The wishbones of a small vehicle's suspension hinge on pins at the chassis. A rental technician must be able to draw a pin and change a bent wishbone with hand tools.

- Two chassis plates stand 80 mm apart, face to face. Each is 8 mm thick, up to 8.4 as rolled, with a reamed 5 mm hole.
- Between them the wishbone has two lugs, 11 mm wide, each 0.2 mm from its plate, also reamed to 5 mm.
- The wishbone swings through 21°. The pin must stay in place under vibration.
- Worst load: about 360 N across the pin at each lug, with the springs fully compressed.
- Grit and damp air reach the hinge, and nobody will oil it.
- 1,200 a year are needed.

Hand-tool removal points to a plain pin with a spring clip at each end, and no head or thread. Stainless 303 turns well and doesn't rust into the holes. The bar is ground centreless to 4.96 mm, which leaves 0.04 mm in the reamed holes: free to swing, with little shake at the wheel.

The clip grooves are 4 mm in diameter and 0.8 wide, for standard 0.7 mm clips. They stand 97 mm apart inside. Nominal plates make 96, and the thickest make 96.8, so the clips always go on and no plate needs facing to thickness. Beyond each groove 1.7 mm of pin holds the clip, with a broken edge as a lead-in. Overall length is 102 mm.

If the load sat at the lug's middle, 5.7 mm from the plate, bending would be 360 × 5.7 / 12 = 171 MPa. It gathers nearer the plate, so cold-drawn bar carries it.

CAD program (CadQuery, mm):

```python
"""Inner pin."""

import cadquery as cq

BREAK = 0.4  # broken edges and lead-ins
CASE_L = 80
PIN_D, PIN_PLAY, CLIP = 5, 0.04, (4, 9, 0.7)  # DIN 6799 size 4
PIN_PLATE_T = 8

CLIP_GROOVE, PIN_END = 0.8, 1.7
PIN_FLOAT = 1  # end play of an inner pin between its clips: both pin plates keep their rolled thickness
INNER_PIN_GRIP = CASE_L + 2 * PIN_PLATE_T + PIN_FLOAT


def pin_half(grip):
    """From the middle of a hinge pin to its end."""
    r, a = (PIN_D - PIN_PLAY) / 2, grip / 2
    return [
        (r, a),
        (CLIP[0] / 2, a),
        (CLIP[0] / 2, a + CLIP_GROOVE),
        (r, a + CLIP_GROOVE),
        (r, a + CLIP_GROOVE + PIN_END - BREAK),
        (r - BREAK, a + CLIP_GROOVE + PIN_END),
        (0, a + CLIP_GROOVE + PIN_END),
    ]


grip = INNER_PIN_GRIP

pin = (
    cq.Workplane("XZ")
    .polyline([(r, -z) for r, z in pin_half(grip)[::-1]] + pin_half(grip))
    .close()
    .revolve(360, (0, 0), (0, 1))
)

result = pin
```
